This gear turns the camera head of a toy drone through 180 degrees.

Take the end face of the head's trunnion as datum, on the tilt axis. From there a plastic stub 3 mm in diameter, with flats 2.2 mm apart, sticks out by 1.4 mm. A fixed rib stands 1.6 mm from the datum. The mating idler is nylon and 1.4 mm wide, with 23 teeth of module 0.5 and a 20 degree pressure angle. Its axis is 9.75 mm away.

When the servo stalls, the teeth carry 4.7 N. Play between the teeth should be about 0.07 mm, shared by the two gears. The gear must go on by hand, without glue, and must not slip or need grease. It runs dry at 5 to 35 °C. Quantity: 200,000 a year.

The spacing settles the teeth: 9.75 mm at module 0.5 makes 39 teeth in all, so 16 are left for this gear. Its pitch circle is 8 mm and its tips reach 9 mm. Each tooth is thinned by 0.035 mm, half of the play.

Acetal runs dry against nylon with low friction. At stall, the root stress is about 4.7/(1.4 x 0.5 x 0.295) = 23 MPa, well under acetal's strength of some 60 MPa.

The gear is 1.4 mm wide, as long as the stub, and keeps 0.2 mm from the rib, which stops it from working off. The bore copies the flatted stub but is 0.03 mm smaller, for a light press. The flats carry the torque. A lead-in 0.24 mm deep at the inner face opens the flats to 2.5 mm and the round sides to 3.3 mm, which helps a hand start it on the stub. If it were only 3 mm long, no more than the stub, the round sides would get no lead-in at their middle.

Teeth and bore lie in one half of the mould, so they stay true to each other. The pin gate is on the outer face. If that face were flat, a nib left by the gate could use up the 0.2 mm to the rib and rub there. The gate therefore sits in a dimple 1.2 mm wide and 0.3 mm deep, beside a flat of the bore and 2.2 mm from the axis. That leaves 0.5 mm of acetal toward the bore and slightly more toward the roots of the teeth.

The part in CadQuery (millimetres):

```python
"""Tilt gear."""

import math
import cadquery as cq

SHAFT_GRIP = 0.03
MODULE = 0.5
BACKLASH = 0.07
GEAR_W = 1.4
GEAR_TEETH = 16
STUB_D, STUB_FLATS = 3, 2.2
GATE_D, GATE_DEPTH, GATE_R = 1.2, 0.3, 2.2  # the gate's dimple, and its distance from the axis


def polar(r, degrees):
    return r * math.cos(math.radians(degrees)), r * math.sin(math.radians(degrees))


def gear_outline(teeth):
    """Involute teeth of 20 degrees, one of them on +x."""
    pitch = MODULE * teeth / 2
    base, root, tip = pitch * math.cos(math.radians(20)), pitch - 1.25 * MODULE, pitch + MODULE
    involute = lambda r: math.sqrt(max((r / base) ** 2 - 1, 0)) - math.acos(min(base / r, 1))
    half = lambda r: math.degrees((math.pi * MODULE - BACKLASH) / (4 * pitch) + involute(pitch) - involute(r))
    at = lambda r, side, k: polar(r, k * 360 / teeth + side * half(r))
    outline = cq.Workplane("XY").moveTo(*at(root, -1, 0))
    for k in range(teeth):
        if k > 0:
            outline = outline.lineTo(*at(root, -1, k))
        outline = (
            outline.lineTo(*at(base, -1, k))
            .threePointArc(at(pitch, -1, k), at(tip, -1, k))
            .lineTo(*at(tip, 1, k))
            .threePointArc(at(pitch, 1, k), at(base, 1, k))
            .lineTo(*at(root, 1, k))
        )
    return outline.close()


def flatted(less=0):
    """The section of the head's stub."""
    r, y = (STUB_D - less) / 2, (STUB_FLATS - less) / 2
    x = math.sqrt(r**2 - y**2)
    return (
        cq.Workplane("XY")
        .moveTo(-x, -y)
        .lineTo(x, -y)
        .threePointArc((r, 0), (x, y))
        .lineTo(-x, y)
        .threePointArc((-r, 0), (-x, -y))
        .close()
    )


def make_tilt_gear():
    dimple = cq.Workplane("XY", origin=(0, GATE_R, GEAR_W)).circle(GATE_D / 2).extrude(-GATE_DEPTH)
    return (
        gear_outline(GEAR_TEETH)
        .extrude(GEAR_W)
        .cut(flatted(SHAFT_GRIP).extrude(GEAR_W))
        .cut(flatted(-0.3).extrude(0.3, taper=35))
        .cut(dimple)  # it keeps the gate's nib off the rib
    )


result = make_tilt_gear()
```
